- Carries a servo motor's front bearing and shaft seal, and bolts the motor to a machine. 300 a year.
- Datum: mounting face and shaft axis; z rearward, y up, x right seen from behind.
- Machine: recess for an 80 j6 pilot, 4 deep; four M6 on a 100 circle at 45°. A pulley hub seats on the shaft's shoulder at z 0.
- Seal 15 x 30 x 7 at z 5 to 12.
- Bearing 6202 (35 x 11) at z 15 to 26, clamped by a 54 mm plate with three M3 x 10 on a 43 circle from 90°.
- Stator housing from z 39: 88 square, 9 mm corner chamfers, bore 80, O-ring 77 x 1.5. Winding starts at z 45.
- Four M4 tie screws on a 100 circle at 45° end at z 30.
- A 3 mm pin at (16, -40) stands 4 mm out of the housing.
- Loads: 471 N radial at the bearing, 9 N m about the axis. IP65.

The shield must keep pilot, bearing and stator in line, so it is turned from 6061-T6 square bar in two chuckings, then milled and drilled.

The flange is 90 mm square and 9 mm thick. Behind it the neck drops to 84 mm. The bolt centres lie 8 mm outside that neck, and an M6 nut needs 5.5 mm. The collar has grown to 94 mm by z 19, so nuts fit but long screws from behind do not.

The bearing seat ends at z 25.8. The ring stands 0.2 mm proud, so the plate clamps it and not the shield. A dish 1.5 mm behind the shaft's shoulder keeps a hub off the aluminium.

At the rear a 79.95 mm spigot, 5 mm long, enters the housing. Its groove is 77.7 mm across, which squeezes the 1.5 mm cord by 0.35 mm. The spigot ends at z 44, 1 mm short of the winding. The tie threads run through 9.5 mm of metal and engage 9 mm, over twice the screw's diameter.

CAD program (FreeCAD, mm):

```python
"""Front shield."""

import math
import FreeCAD as App
import Part
from FreeCAD import Vector

CORE = {2: 1.6, 3: 2.5, 4: 3.3, 16: 14.5}
RUN_OUT = {2: 1, 3: 1, 4: 1.5}
LEAD_IN = 0.5
SEAM = 0.4  # edge break where two housings meet
FLANGE, FLANGE_T, FLANGE_CORNERS = 90, 9, 115
BOLT_CIRCLE, BOLT_HOLE = 100, 6.5
PILOT_D, PILOT_H = 80, 3
DISH_RIM_D, DISH_D, DISH_AT = 73, 69, 1.5  # a hub with a bore chamfer of 1 seats on the shaft's shoulder, 0.7 clear of the dish
BODY, BODY_CHAMFER = 88, 9
NECK_D, NECK_AT = 84, 15.5
COLLAR_D, COLLAR_AT = 94, 19
CORNER_D, CORNER_AT, CONE_D, CONE_AT = 106, 29.5, 114, 38
HOUSING_AT = 39
TIE_CIRCLE = 100
BORE_D = 80
SPIGOT_PLAY = 0.05
SPIGOT_L = 5
SPIGOT_D = BORE_D - SPIGOT_PLAY
O_GROOVE_D = 77.7
O_GROOVE_W = 2
O_GROOVE_FROM = 1.5
O_LEAD = 0.4
O_LEAD_L = 1
SHIELD_ROOM_D = 72
PIN_HOLE = 3.2
PIN_HOLE_DEPTH = 5
HOUSING_PIN = (16, -40)
SEAL_D = 30
SEAL_W = 7
SEAL_AT = 5
FRONT_BEARING, FRONT_BEARING_AT, FRONT_SHOULDER_D = (15, 35, 11), 15, 25  # 6202
RETAINER_CIRCLE = 43
RETAINER_NIP = 0.2
RETAINER_AT = FRONT_BEARING_AT + FRONT_BEARING[2]
RETAINER_THREAD = 8
DOWN = Vector(0, 0, -1)


def polar(radius, angle):
    return radius * math.cos(math.radians(angle)), radius * math.sin(math.radians(angle))


def circle_of(diameter, count, start):
    return [polar(diameter / 2, start + 360 * k / count) for k in range(count)]


TIE_SCREWS = circle_of(TIE_CIRCLE, 4, 45)
RETAINER_SCREWS = circle_of(RETAINER_CIRCLE, 3, 90)
BODY_CORNERS = [(i * a, j * b) for i, j in ((1, 1), (-1, 1), (-1, -1), (1, -1))
                for a, b in [(BODY / 2, BODY / 2 - BODY_CHAMFER), (BODY / 2 - BODY_CHAMFER, BODY / 2)][::i * j]]


def polygon_face(points):
    return Part.Face(Part.makePolygon(points + points[:1]))


def half_section(points):
    """Face to revolve about Z, from (diameter, z) points."""
    return polygon_face([Vector(d / 2, 0, z) for d, z in points])


def tapped_hole(size, depth, top):
    """Blind thread down from the top point, with its tap drill running on."""
    return [Part.makeCylinder(size / 2, depth, top, DOWN),
            Part.makeCylinder(CORE[size] / 2, depth + RUN_OUT[size], top, DOWN)]


def spigot(shoulder, way):
    """(diameter, z) points of a spigot with its O-ring groove, from the shoulder to the tip."""
    return [(d, shoulder + way * z) for d, z in (
        (SPIGOT_D, 0), (SPIGOT_D, O_GROOVE_FROM), (O_GROOVE_D, O_GROOVE_FROM), (O_GROOVE_D, O_GROOVE_FROM + O_GROOVE_W),
        (SPIGOT_D, O_GROOVE_FROM + O_GROOVE_W), (SPIGOT_D, SPIGOT_L - LEAD_IN), (SPIGOT_D - 2 * LEAD_IN, SPIGOT_L))]


def body_outline(z):
    return polygon_face([Vector(x, y, z) for x, y in BODY_CORNERS])


SHIELD_NOSE = [(PILOT_D - 2 * LEAD_IN, -PILOT_H), (PILOT_D, LEAD_IN - PILOT_H), (PILOT_D, 0), (FLANGE_CORNERS, 0), (FLANGE_CORNERS, FLANGE_T)]
SHIELD_NECK = [(NECK_D, FLANGE_T), (NECK_D, NECK_AT), (COLLAR_D, COLLAR_AT), (COLLAR_D, CORNER_AT), (CORNER_D, CORNER_AT), (CONE_D, CONE_AT), (CONE_D, HOUSING_AT)]
SHIELD_INSIDE = [(SHIELD_ROOM_D, HOUSING_AT + SPIGOT_L), (SHIELD_ROOM_D, RETAINER_AT - RETAINER_NIP), (FRONT_BEARING[1] + 2 * LEAD_IN, RETAINER_AT - RETAINER_NIP),
                 (FRONT_BEARING[1], RETAINER_AT - RETAINER_NIP - LEAD_IN), (FRONT_BEARING[1], FRONT_BEARING_AT), (FRONT_SHOULDER_D, FRONT_BEARING_AT)]
SHIELD_DISH = [(DISH_RIM_D, -PILOT_H), (DISH_D, DISH_AT), (SEAL_D + 2 * O_LEAD, DISH_AT), (SEAL_D, DISH_AT + O_LEAD_L), (SEAL_D, SEAL_AT + SEAL_W), (FRONT_SHOULDER_D, SEAL_AT + SEAL_W)]

shield = Part.makeBox(FLANGE, FLANGE, PILOT_H + FLANGE_T, Vector(-FLANGE / 2, -FLANGE / 2, -PILOT_H))
body = body_outline(FLANGE_T).extrude(Vector(0, 0, HOUSING_AT + SPIGOT_L - FLANGE_T))
shield = shield.fuse(body).removeSplitter()
turned = half_section(SHIELD_NOSE + SHIELD_NECK + spigot(HOUSING_AT, 1) + SHIELD_INSIDE + SHIELD_DISH[::-1])
turned = turned.revolve(Vector(0, 0, 0), Vector(0, 0, 1), 360)
shield = shield.common(turned).removeSplitter()

for at in (0, HOUSING_AT):
    seat = [f for f in shield.Faces if f.BoundBox.ZLength < 0.01 and abs(f.CenterOfMass.z - at) < 0.1][0]
    shield = shield.makeChamfer(SEAM, seat.OuterWire.Edges)

holes = []
for x, y in circle_of(BOLT_CIRCLE, 4, 45):
    holes.append(Part.makeCylinder(BOLT_HOLE / 2, FLANGE_T, Vector(x, y, FLANGE_T), DOWN))
for x, y in TIE_SCREWS:
    holes.append(Part.makeCylinder(2, HOUSING_AT - CORNER_AT, Vector(x, y, HOUSING_AT), DOWN))  # M4, through
for x, y in RETAINER_SCREWS:
    holes += tapped_hole(3, RETAINER_THREAD, Vector(x, y, RETAINER_AT - RETAINER_NIP))
holes.append(Part.makeCylinder(PIN_HOLE / 2, PIN_HOLE_DEPTH, Vector(*HOUSING_PIN, HOUSING_AT), DOWN))

result = shield.cut(holes).removeSplitter()
Part.show(result)
```
